Petrol goes into a mower's flat-topped steel tank through this piece, which also carries the locking cap.
- Tank roof: 2 mm steel with a 40 mm hole; the joint must be petrol-tight.
- Cap: M48 × 2 internal thread, 15 mm deep, sealing on the neck's rim. A valve body 26 mm across hangs 22 mm down inside.
- The cap rises 17 mm above the rim, and its body must stay under a line 78 mm above the roof.
- Leave 40 mm under the cap's skirt for fingers.
- A pump nozzle of up to 25 mm must enter.
- Load: a knock or a hard twist on the cap.
- Yearly need: 300.

Cap and fingers set the height. The skirt hangs 15 mm below the rim, so the rim must be at least 55 mm up; the line above allows 61 mm. I make it 56 mm.

Steel tube of 50 × 5 mm already has the 40 mm bore that matches the roof's hole and clears both nozzle and valve body. It only needs turning at one end, and S235 welds to the tank without trouble. The full 5 mm wall at the foot gives the weld something to hold.

The top 16 mm is turned down and threaded M48 × 2, one millimetre more than the cap's depth, so the cap reaches the rim before it runs out of thread. A 4 mm groove, 45 mm across, lets the threading tool run out. A 1.5 mm chamfer starts the cap.

The part in build123d (millimetres):

```python
"""Filler neck."""

import math
from build123d import *

NECK_D = 50
NECK_BORE = 40
NECK_L = 56
NECK_THREAD = 48
NECK_THREAD_L = 16


def outline(*corners):
    """A polygon through (x, y) or (x, y, radius) corners."""
    edges, ends = [], []
    for before, here, after in zip(corners[-1:] + corners[:-1], corners, corners[1:] + corners[:1]):
        at = Vector(*here[:2])
        a, b = (Vector(*before[:2]) - at).normalized(), (Vector(*after[:2]) - at).normalized()
        radius, half = here[2] if len(here) > 2 else 0, math.radians(a.get_angle(b)) / 2
        ends.append((at + a * radius / math.tan(half), at + (a + b).normalized() * radius * (1 / math.sin(half) - 1), at + b * radius / math.tan(half)) if radius else (at, at, at))
    for (start, middle, end), (following, _, _) in zip(ends, ends[1:] + ends[:1]):
        edges += [Edge.make_three_point_arc(start, middle, end)] if (end - start).length > 1e-6 else []
        edges += [Edge.make_line(end, following)] if (following - end).length > 1e-6 else []
    face = Face(Wire(edges))
    return face if face.normal_at().Z > 0 else -face


def turned(*profile):
    """A (radius, z) profile, ready to revolve about z."""
    return Plane.XZ * outline(*profile)


start = NECK_L - NECK_THREAD_L
with BuildPart() as neck:  # M48 x 2 for the cap
    revolve(turned((NECK_BORE / 2, 0), (NECK_D / 2, 0), (NECK_D / 2, start - 4), (NECK_THREAD / 2 - 1.5, start - 4), (NECK_THREAD / 2 - 1.5, start), (NECK_THREAD / 2, start),
                   (NECK_THREAD / 2, NECK_L - 1.5), (NECK_THREAD / 2 - 1.5, NECK_L), (NECK_BORE / 2, NECK_L)))

result = neck.part
```
